- Closes the rear of a small tilting camera on an indoor drone and keeps house dust off the sensor board.
- Datum (mm): tilt axis along x at y 0, z 0; rear toward +y.
- Camera body: flat rear face at y 8, 35 × 24.6 with 3 mm corners; opening 26.5 × 21.6 with 1.5 mm corners; tapped M1.6 at (x ±15.1, z ±8.6).
- Camera module inside: ends at y 6.4, within x −10.6 to 6.4 and z ±9.
- Pivots: a fixed hub from x −17.3 outward and a tilt motor from x 17 outward, both 16 across on the axis. The cover turns past the hub.
- Room when tilting: radius 17 about the axis.
- Load: handling only. Quantity: 3,000 a year.

Nothing loads this cover, so it is a plain PC-ABS moulding, 1.5 mm thick, with the outline of the body's rear face. Its edge leans 8°, which eases it out of the mould and keeps the corners at about 15.4 mm from the axis.

A lip 1 mm deep enters the opening with 0.25 mm to spare all round. It locates the cover and makes the dust's path turn a corner. The lip is only a ring 0.8 mm wide, hollow inside, which spares the outer face a broad thick patch. With its draft the ring is 0.85 mm wide at the root, 57% of the wall it stands on, where about 60% is the usual limit. A ring 1.2 mm wide would be at 80% and could sink a faint line into the outer face.

The pivots are the awkward neighbours. The cover is 17.5 mm to each side and would touch the rim of the fixed hub, which reaches y 8. Both sides are therefore cut away to 17 mm across, beyond x ±17. That leaves 0.5 mm round the hub's rim and 0.3 mm at its face.

Four countersunk M1.6 holes keep the heads within the thickness.

The model, in CadQuery:

```python
"""Camera back."""

import cadquery as cq

SIDES = (1, -1)
LUG_X = 24.8
CAM_REAR = 8
CAM_BACK_T = 1.5
CAM_TAIL = (17.5, 12.3)
CAM_SEAT_X = 17
BACK_RELIEF_D = 17
CAM_ROOM_X = 13
BACK_SCREW = (15.1, 8.6)
SCREW_CLEARANCE_D = 1.8
SCREW_SINK_D = 3.1


def prism(half, r, start, end, draft):
    """Extrudes a rounded rectangle along Y from start to end, narrowing by the draft."""
    outline = cq.Sketch().rect(2 * half[0], 2 * half[1]).vertices().fillet(r)
    plane = cq.Plane(origin=(0, start, 0), xDir=(1, 0, 0), normal=(0, end - start, 0))
    return cq.Workplane(plane).placeSketch(outline).extrude(abs(end - start), taper=draft)


back = prism(CAM_TAIL, 3, CAM_REAR, CAM_REAR + CAM_BACK_T, 8)
back = back.union(prism((CAM_ROOM_X, CAM_TAIL[1] - 1.75), 1.5, CAM_REAR, CAM_REAR - 1, 3))
# The hollow leaves a ring thin enough not to sink the outer face
back = back.cut(prism((CAM_ROOM_X - 0.8, CAM_TAIL[1] - 2.55), 0.7, CAM_REAR - 1, CAM_REAR, 3))

# Keep the camera's back clear of the idler hub and the tilt motor
for s in SIDES:
    back = back.cut(
        cq.Workplane("YZ", origin=(s * CAM_SEAT_X, 0, 0))
        .circle(BACK_RELIEF_D / 2)
        .extrude(s * (LUG_X - CAM_SEAT_X))
    )

# Countersunk screw holes, from the outer face
back = (
    back.copyWorkplane(cq.Workplane("ZX", origin=(0, CAM_REAR + CAM_BACK_T, 0)))
    .rarray(2 * BACK_SCREW[1], 2 * BACK_SCREW[0], 2, 2)
    .cskHole(SCREW_CLEARANCE_D, SCREW_SINK_D, 90)
)

result = back
```
